Design the nut that holds the cutting plate on a hand mincer and presses it against the knife. Datum: the plate's outer face, z = 0, positive toward the housing.

The plate is 69.9 mm across, and its holes reach 29.75 mm from the axis; mince must leave freely. The housing's mouth has an M78 × 3 outside thread from z = 3.3 to 15, with a 1.8 mm chamfer in front. As knife and plate wear, the nut must be able to move 1.4 mm further on.

Meat pressure pushes the plate outward with 950 N. The nut is tightened and loosened by bare hands, wet and greasy. A dish slides underneath, so stay within 50 mm of the axis. It is washed by hand. 20,000 a year, and we can't heat-treat light-alloy castings.

Greasy hands need something to hold, so the rim has nine lobes with scallops 1.6 mm deep. At 87 mm across it stays 6.5 mm inside the room below. It is A356, gravity die cast, then bored and threaded; the lobes taper by 2 degrees to leave the die.

The inward flange is 4 mm thick with a 62 mm opening, which clears the holes by 1.25 mm and still covers almost 4 mm of the plate's rim. With 950 N spread round it and about 6 mm of overhang, it bends at roughly 10 MPa.

The thread runs from z = 4.15 to 13, with a relief behind the flange for the tool to run out and a small chamfer at the entry. About 7.5 mm engages at full diameter. The nut's end at z = 13 leaves room for the 1.4 mm of wear.

Six small round bosses stand 2.6 mm out of the face.

CAD program (FreeCAD, mm):

```python
"""Ring nut."""

import math
import FreeCAD as App
import Part
from FreeCAD import Vector

MOUTH_D = 78
DRAFT = 2
RING_D = 87
RING_W = 17
RING_FLANGE = 4
RING_OPENING = 62
LOBES, SCALLOP_R, SCALLOP_DEPTH = 9, 9, 1.6
PIPS, PIP_CIRCLE, PIP_R, PIP_H = 6, 72, 3.5, 2.6
RING_RELIEF, RING_LEAD = 4.15, 0.4  # the entry chamfer runs out this far beyond the thread


def polar(radius, angle, z):
    a = math.radians(angle)
    return Vector(radius * math.cos(a), radius * math.sin(a), z)


def outline(z):
    r = RING_D / 2 - z * math.tan(math.radians(DRAFT))
    d = r - SCALLOP_DEPTH + SCALLOP_R
    fillet = 4
    # angle from the middle of a scallop to the centre of its corner fillet
    a, b, c = d, r - fillet, SCALLOP_R + fillet
    corner = math.degrees(math.acos((a**2 + b**2 - c**2) / (2 * a * b)))
    pitch = 360 / LOBES

    def corner_points(angle, side):
        """Fillet points on the lobe, halfway and on the scallop."""
        centre = polar(r - fillet, angle + side * corner, z)
        on_lobe = polar(r, angle + side * corner, z)
        on_scallop = centre + (polar(d, angle, z) - centre) * (fillet / (SCALLOP_R + fillet))
        middle = (on_lobe - centre) + (on_scallop - centre)
        middle.normalize()
        return on_lobe, centre + middle * fillet, on_scallop

    edges = []
    for i in range(LOBES):
        angle = 90 + 180 / LOBES + i * pitch
        lobe1, mid1, scallop1 = corner_points(angle, -1)
        lobe2, mid2, scallop2 = corner_points(angle, 1)
        edges += [
            Part.Arc(lobe1, mid1, scallop1).toShape(),
            Part.Arc(scallop1, polar(r - SCALLOP_DEPTH, angle, z), scallop2).toShape(),
            Part.Arc(scallop2, mid2, lobe2).toShape(),
            Part.Arc(
                lobe2,
                polar(r, angle + pitch / 2, z),
                polar(r, angle + pitch - corner, z),
            ).toShape(),
        ]
    return Part.Wire(edges)


def ring_outside():
    """The flange bears on z = 0; the lobes are widest at the face."""
    ring = Part.makeLoft([outline(0), outline(RING_W)], True, True)
    ring = ring.translated(Vector(0, 0, -RING_FLANGE))
    face = min(ring.Faces, key=lambda f: f.CenterOfMass.z)
    ring = ring.makeFillet(1, face.Edges)
    pips = [
        Part.makeSphere(
            PIP_R,
            polar(PIP_CIRCLE / 2, 90 + i * 360 / PIPS, PIP_R - PIP_H - RING_FLANGE),
        )
        for i in range(PIPS)
    ]
    return ring.multiFuse(pips)


r, back = MOUTH_D / 2, RING_W - RING_FLANGE
profile = [
    (0, -RING_FLANGE), (RING_OPENING / 2, -RING_FLANGE), (RING_OPENING / 2, 0),
    (r + 0.2, 0), (r + 0.2, RING_RELIEF), (r, RING_RELIEF),
    (r, back - RING_LEAD), (r + RING_LEAD, back), (0, back),
]
points = [Vector(x, 0, z) for x, z in profile]
bore = Part.Face(Part.makePolygon(points + points[:1])).revolve(
    Vector(0, 0, 0), Vector(0, 0, 1), 360
)

result = ring_outside().cut(bore)
Part.show(result)
```
